A drone's camera sits in a ball on its gimbal. One half of the ball is bolted to the tilt motor; this is the removable other half. Datum: ball centre, lens toward −y, z up; the cover lies on the −x side of the joint plane x = 0.

The fixed half has a 56 mm sphere, and 2.2 mm thread-forming screws, 6.5 mm long, enter it at (y, z) = (12.5, 16) and (−12.5, −16), into holes 5.8 mm deep. The camera body reaches x = −15, y = −6 to 17, z = ±12, and must be held sideways and fore and aft. Its 22 mm barrel runs forward to y = −31. A nose with card and USB mouths, 13 mm (y = −4.5 to 8.5) by 6 mm high, reaches x = −21.8 and must stay accessible. The camera's 5.8 GHz antenna, 3 mm thick, stands inside the ball at x = 0, y = 6, from z = 12 to 24, and must not be shielded.

The camera gives off 4 W. A fan under it draws air from below and needs a way out. The roll arm stands 35 mm behind the centre. Keep it light; outdoors, dry, 60,000 a year.

Half a sphere with a flat at x = −22 puts the card and USB mouths level with the outer face, in a window of 13.4 x 6.4 mm. The 28 mm radius leaves 7 mm to the roll arm.

PC-ABS is light, takes paint and lets the camera's radio through. The wall is 1.6 mm, and 2 mm at the flat. Everything draws along x.

A closed rib round the nose bears on the camera's side, with 0.05 mm of play. Its two ends stand up 3 mm in front of and behind the body and hold it fore and aft.

Two hollow bosses reach the joint plane. Each leaves 1.8 mm under the screw's head, so 4.7 mm of the screw enters the other half. The heads lie deep in wells.

For cooling, four half slots at the joint's lower edge let air in to the fan. Four slots of 1.5 mm in the flat, two above and two below the window, let it out. A half-round notch clears the barrel by 0.05 mm.

The model, in build123d:

```python
"""Camera cover."""

import math
from build123d import *

CUT = Mode.SUBTRACT
SIDES = (1, -1)
DRAFT = 1
RIB_ROOT = 0.5
SCREW_PILOT, SCREW_CLEAR, SCREW_HEAD, BOSS_D = 1.75, 2.6, 4.8, 5  # for 2.2 mm thread-forming screws
M2_CLEAR = 2.4
WALL = 1.6
VENT_W = 2
SERVO_SCREW_R = 8.5
YOKE_T = 2
BALL_D = 56
BALL_FLAT = 22
TILT_RANGE = (-125, 50)
STOP_R = (15.3, 17.2)
SERVO_STUB_HOLE = 4.1
LENS_D, LENS_FRONT, BALL_SCREWS, BALL_VENTS = 22, 31, ((12.5, 16), (-12.5, -16)), [((z, z / 2 - 14), (z, 14 - z / 2)) for z in (7, 10)]
BALL_INLETS = (-4, 0, 4, 8)
CARD_NOSE = ((-4.5, 8.5), 3)  # the camera's microSD and micro-USB mouths


def tan(degrees):
    return math.tan(math.radians(degrees))


def post(d, z0, z1, at=(0, 0), draft=DRAFT):
    """A round boss or pin, d across at z0, that narrows toward z1."""
    plane, high = Plane((*at, z0), x_dir=(1, 0, 0), z_dir=(0, 0, z1 - z0)), abs(z1 - z0)
    return Solid.make_cone(d / 2, d / 2 - high * tan(draft), high, plane) if draft else Solid.make_cylinder(d / 2, high, plane)


def block(xs, ys, z0, z1, r=0, draft=DRAFT):
    """A pad or pocket over xs and ys at z0, with corner radius r, that narrows toward z1."""
    with BuildPart() as pad:
        for z, less in ((z0, 0), (z1, abs(z1 - z0) * tan(draft))):
            with BuildSketch(Plane((sum(xs) / 2, sum(ys) / 2, z))):
                size = abs(xs[1] - xs[0]) - 2 * less, abs(ys[1] - ys[0]) - 2 * less
                RectangleRounded(*size, max(r - less, r / 4)) if r else Rectangle(*size)
        loft(ruled=True)
    return pad.part


def turned(profile, angle=360, start=0):
    """A profile of (radius, z) or (radius, z, corner radius), revolved about Z."""
    with BuildPart() as part:
        with BuildSketch(Plane.XZ.rotated((0, 0, start))) as section:
            Polygon(*[p[:2] for p in profile], align=None)
            for r, z, corner in (p for p in profile if len(p) == 3):
                fillet(section.vertices().sort_by_distance((r, z, 0))[0], corner)
        revolve(axis=Axis.Z, revolution_arc=angle)
    return part.part


def corners(shape, inside=True):
    """The edges at which two faces meet in a sharp inside, or outside, corner."""
    sides = {}
    for face in shape.faces():
        for edge in face.edges():
            sides.setdefault(edge, []).append((face, edge))
    found = ShapeList()
    for (first, edge), (second, _) in (pair for pair in sides.values() if len(pair) == 2):
        middle = edge.position_at(0.5)
        bend = first.normal_at(middle).cross(second.normal_at(middle)).dot(edge.tangent_at(0.5))
        if (-bend if inside else bend) > 0.2:
            found.append(edge)
    return found


def round_corners(builder, radius, where=lambda middle: True, inside=True):
    """Rounds those sharp corners whose middle lies in the given place."""
    fillet(corners(builder.part, inside).filter_by(lambda edge: where(edge.position_at(0.5))), radius)


def oblong(inner, outer, z0, z1):
    return [(inner, z0), (outer, z0), (outer, z1), (inner, z1)]


def ring(inner, outer, z0, z1, angle=360, middle=180):
    """A tube between two radii, or a sector of it about the angle middle."""
    return turned(oblong(inner, outer, z0, z1), angle, middle - angle / 2)


def slots(ends, width, z0, z1, draft=0):
    """Round-ended slots between pairs of points, on both sides of the centre line."""
    with BuildPart() as part:
        with BuildSketch(Plane.XY.offset(z0)):
            for a, b in ends:
                for s in SIDES:
                    SlotCenterPoint((s * (a[0] + b[0]) / 2, (a[1] + b[1]) / 2), (s * b[0], b[1]), width)
        extrude(amount=z1 - z0, taper=draft)
    return part.solids()


CAMERA_BLOCK = (15, (-6, 17), 12)  # half width, front and back, half height
CAMERA_SEAT = (4.8, 1.2, 3)  # the seat's half height and wall, and how far its ends reach over the module


def ball(inset, side):
    """Half of the camera's ball, on one side of x = 0."""
    with BuildPart() as part:
        with BuildSketch(Plane.XY):
            radius, flat = BALL_D / 2 - inset, BALL_FLAT - inset * YOKE_T / WALL
            with BuildLine():
                arc = RadiusArc((0, radius), (side * flat, math.sqrt(radius**2 - flat**2)), side * radius)
                Polyline(arc @ 1, (side * flat, 0), (0, 0), arc @ 0)
            make_face()
        revolve(axis=Axis.X)
    return part.part


def card_nose(end, grow=0):
    (front, back), high = CARD_NOSE
    return block((-CAMERA_BLOCK[0], -end), (front - grow, back + grow), -high - grow, high + grow, 0, 0)


def camera_room(side):
    wide, (front, back), high = CAMERA_BLOCK
    out, (half, thick, tall) = Rot(0, 90 * side, 0), CAMERA_SEAT
    # A closed rib seats the camera module, and its two ends stand up beside it
    seat = block((-half, half), (front - thick, back + thick), wide - tall, 30, 2, -0.5) - block((thick - half, half - thick), (front + 0.2, back - 0.2), wide - tall - 1, 31, 0.9, 0.5)
    seat -= block((-half - 1, half + 1), (front - 0.05, back + 0.05), wide + 0.05, 0, 0, -0.5)
    with BuildPart() as room:
        add(ball(WALL, side))
        round_corners(room, 3 * WALL, lambda p: abs(p.X) > 1, inside=False)
        add([out * seat, *(out * post(BOSS_D - 0.4 if side > 0 else SCREW_HEAD + 2.2, 0, 30, (-side * z, y), -0.7) for y, z in BALL_SCREWS)], mode=CUT)
        round_corners(room, RIB_ROOT, lambda p: abs(p.X) > wide + 1 or (abs(p.X) > 1 and abs(p.Z) > high), inside=False)
        add(Rot(90, 0, 0) * post(LENS_D + 0.1, 20, LENS_FRONT, draft=0))
        add([out * block((side * (high + 9), side * (BALL_D / 2 + 1)), (y - VENT_W / 2, y + VENT_W / 2), 0, 8) for y in BALL_INLETS])
    return room.part


side = -1

out = Rot(0, 90 * side, 0)
with BuildPart() as shell:
    add(ball(0, side))
    add(camera_room(side), mode=CUT)
    for y, z in BALL_SCREWS:
        holes = [post(SCREW_PILOT, 0, 5.8, (-z, y), 0)] if side > 0 else [post(SCREW_CLEAR, 0, 2, (z, y), 0), post(SCREW_HEAD - 0.2, 1.8, 30, (z, y), -0.5)]
        add([out * hole for hole in holes], mode=CUT)
    if side > 0:
        add([out * post(d, BALL_FLAT - 3, BALL_FLAT, (z, 0), 0) for z, d in ((0, SERVO_STUB_HOLE), (SERVO_SCREW_R, M2_CLEAR), (-SERVO_SCREW_R, M2_CLEAR))], mode=CUT)
        add([out * ring(*STOP_R, BALL_FLAT - 0.5, BALL_FLAT + 1.8, 14, end + math.copysign(19, end)) for end in TILT_RANGE])
    else:
        add([out * slot for slot in slots(BALL_VENTS, VENT_W - 0.5, BALL_FLAT - YOKE_T - 0.1, BALL_FLAT + 1)], mode=CUT)
        add(card_nose(BALL_FLAT + 1, 0.2), mode=CUT)

result = shell.part
```
